This piece carries a robot arm's shoulder above its turntable. Datum is the shoulder axis on its front face, y up.

The shoulder shaft has a 60 mm spigot, six M8 screws on an 88 mm circle (first at 55°) and a 5 mm dowel on that circle at 145°. Two 16 mm stop pins stand at x = ±84. The turntable's top is at y = -433, and M8 screws come up through it at x = ±104 and ±121, 10 mm behind the front face. Two ribs brace it from behind at x = ±94, with M6 threads at y = -393, -263, -133 and 37. Cover posts M4 stand at radius 115, at 55°, 125°, 235° and 305°. A hose post with an M8 stud stands on top at y = 124, and a cable clip takes M4 behind at (-21.5, -78).

The shoulder's peak torque is 480 N m. A cover leaves a 145 mm radius round the axis. We build 30 a year.

Stiffness and true position matter more than strength here. I mill it from 6061 tooling plate, so the shaft seat, dowel and stop holes come from one set-up, and anodise it.

The M8 threads in the foot's edge set the thickness: 20 mm leaves 6 mm of metal on each side of them. The foot is 260 mm wide, so 480 N m puts only 480 / 0.225 = 2.1 kN on each pair of foot screws.

The head is a 125 mm radius, inside the cover, with a small flat at y = 124 for the hose post. Between head and foot the edges draw in to a 220 mm waist. Two windows of 116 × 140 take out 1.7 kg and leave a 25 mm bridge between them and legs 52 mm wide at the waist. There 480 N m gives about 3.5 MPa. The ribs' screws are counterbored, so the front stays flush.

CAD program (build123d, mm):

```python
"""Upright. The origin is on the shoulder axis, 40 mm behind the front face; y is up."""

import math
from build123d import *

def polar(radius, angle):
    return radius * math.cos(math.radians(angle)), radius * math.sin(math.radians(angle))


def circle_of(diameter, count, start=0, centre=(0, 0)):
    return [(centre[0] + x, centre[1] + y) for x, y in (polar(diameter / 2, start + k * 360 / count) for k in range(count))]


def grid(xs, ys):
    return [(x, y) for x in xs for y in ys]


def oblong(x0, x1, y0, y1, r=0):
    return [(x0 + r, y0 + r, r), (x1 - r, y0 + r, r), (x1 - r, y1 - r, r), (x0 + r, y1 - r, r)]


PITCH = {2: 0.4, 3: 0.5, 4: 0.7, 5: 0.8, 6: 1, 8: 1.25, 10: 1.5, 12: 1.75}
CLEAR = {2: 2.4, 3: 3.4, 4: 4.5, 5: 5.5, 6: 6.6, 8: 9, 10: 11}
COUNTERBORE = {3: 6.5, 4: 8.2, 5: 9.5, 6: 11, 8: 15}
LEAD_IN = 0.5
SLIP = 0.03
TIGHT = 0.02  # holes for pressed pins are reamed this much under
SHOULDER_H = 590
LIMITS = {"base": (-150, 150), "shoulder": (-20, 130), "elbow": (-150, 0), "tip": (-90, 90), "roll": (-150, 150), "tilt": (-60, 60), "swivel": (-45, 45)}
TABLE_TOP = 157
STOP_D = 16
FLANGE_Z, UPRIGHT_T, UPRIGHT_R, UPRIGHT_FEET = 40, 20, 125, (-121, -104, 104, 121)  # FLANGE_Z: the upright's front face
UPRIGHT_H = SHOULDER_H - TABLE_TOP
RIB_X = 94
RIB_SCREWS = (40, 170, 300, 470)
COWL_SCREWS = [polar(115, a) for a in (55, 125, 235, 305)]
COLUMN_CLIP = (-21.5, -78)
SHAFT_D = 60
SHAFT_HOLES = circle_of(88, 6)
SHAFT_DOWEL = polar(44, 90)
SHAFT_CLOCK = {"shoulder": sum(LIMITS["shoulder"]) / 2, "elbow": 180 - sum(LIMITS["elbow"]) / 2}  # degrees by which the shaft's screw and dowel holes are turned
STOP_R = 84
STOP_LEAD = 15.1
SHOULDER_STOP = 215
SHOULDER_BUFFERS = [polar(STOP_R, SHOULDER_STOP + end + way * STOP_LEAD) for end, way in zip(LIMITS["shoulder"], (-1, 1))]
LOW = (Align.CENTER, Align.CENTER, Align.MIN)
CUT = Mode.SUBTRACT
UP = (0, 0, 1)
DOWN = (0, 0, -1)
BACK = (0, 1, 0)
FRONT = (0, -1, 0)
CENTRE = [(0, 0)]


def on(z, points=CENTRE, origin=(0, 0)):
    return [(origin[0] + x, origin[1] + y, z) for x, y in points]


def band(circles, inset=0, z=0):
    """The face inside an outline."""
    rounds = [(Vector(x, y, z), r - inset) for x, y, r in circles]
    runs, edges = [], []
    for (a, ra), (b, rb) in zip(rounds, rounds[1:] + rounds[:1]):
        way = (b - a).normalized().rotate(Axis.Z, math.degrees(math.asin((ra - rb) / (b - a).length)))
        out = Vector(way.Y, -way.X)
        runs.append((a + out * ra, b + out * rb, way))
    for (start, end, way), (onward, _, _) in zip(runs, runs[1:] + runs[:1]):
        edges.append(Edge.make_line(start, end))
        if (onward - end).length > 1e-6:
            edges.append(Edge.make_tangent_arc(end, way, onward))
    return Face(Wire(edges))


def slab(outline, z0, z1, mode=Mode.ADD, inset=0):
    extrude(band(outline, inset, z0), z1 - z0, dir=UP, mode=mode)


def holes(points, d, depth, face=UP):
    """Holes from points on a face that looks the way given."""
    with Locations(*(Plane(p, z_dir=-Vector(face)).location for p in points)):
        Cylinder(d / 2, depth, align=LOW, mode=CUT)


def blind(points, d, depth, drill, drilled, face):
    holes(points, d, depth, face)
    holes(points, drill, drilled, face)
    with Locations(*(Plane(p, z_dir=-Vector(face)).offset(drilled).location for p in points)):
        Cone(drill / 2, 0, 0.3 * drill, align=LOW, mode=CUT)


def tapped(points, size, depth, face=UP):
    """Blind threads, drilled three pitches deeper."""
    blind(points, size, depth, round(size - PITCH[size], 1), depth + 3 * PITCH[size], face)


def counterbored(points, size, through, face=UP, sunk=None):
    holes(points, CLEAR[size], through, face)
    holes(points, COUNTERBORE[size], sunk or size + 0.5, face)


def seats(points, d, depth, face=UP):
    """Bores with a lead-in."""
    holes(points, d, depth, face)
    with Locations(*(Plane(p, z_dir=-Vector(face)).location for p in points)):
        Cone(d / 2 + LEAD_IN, d / 2, LEAD_IN, align=LOW, mode=CUT)


def shaft_seat(thickness, buffers, clock):
    """The face that a joint shaft's flange is screwed to."""
    seats(on(FLANGE_Z), SHAFT_D, thickness)
    with Locations(Rot(0, 0, clock)):
        holes(on(FLANGE_Z, SHAFT_HOLES), CLEAR[8], thickness)
        holes(on(FLANGE_Z, [SHAFT_DOWEL]), 5 + SLIP, thickness)
    holes(on(FLANGE_Z, buffers), STOP_D - TIGHT, thickness)


back, middle = FLANGE_Z - UPRIGHT_T, FLANGE_Z - UPRIGHT_T / 2
with BuildPart() as upright:
    slab([(-130, -UPRIGHT_H, 0), (130, -UPRIGHT_H, 0), (510, -230, -400), (0, 0, UPRIGHT_R), (-510, -230, -400)], back, FLANGE_Z)
    slab(oblong(-30, 30, UPRIGHT_R - 1, UPRIGHT_R), back, FLANGE_Z, CUT)
    for y0, y1 in ((-400, -260), (-235, -95)):
        slab(oblong(-58, 58, y0, y1, 25), back, FLANGE_Z, CUT)
    shaft_seat(UPRIGHT_T, SHOULDER_BUFFERS, SHAFT_CLOCK["shoulder"])
    tapped(on(FLANGE_Z, COWL_SCREWS), 4, 10)
    tapped(on(back, [COLUMN_CLIP]), 4, 10, DOWN)
    counterbored(on(FLANGE_Z, grid((-RIB_X, RIB_X), RIB_SCREWS), (0, -UPRIGHT_H)), 6, UPRIGHT_T)
    tapped([(x, -UPRIGHT_H, middle) for x in UPRIGHT_FEET], 8, 19, FRONT)
    tapped([(0, UPRIGHT_R - 1, middle)], 8, 16, BACK)

result = upright.part
```
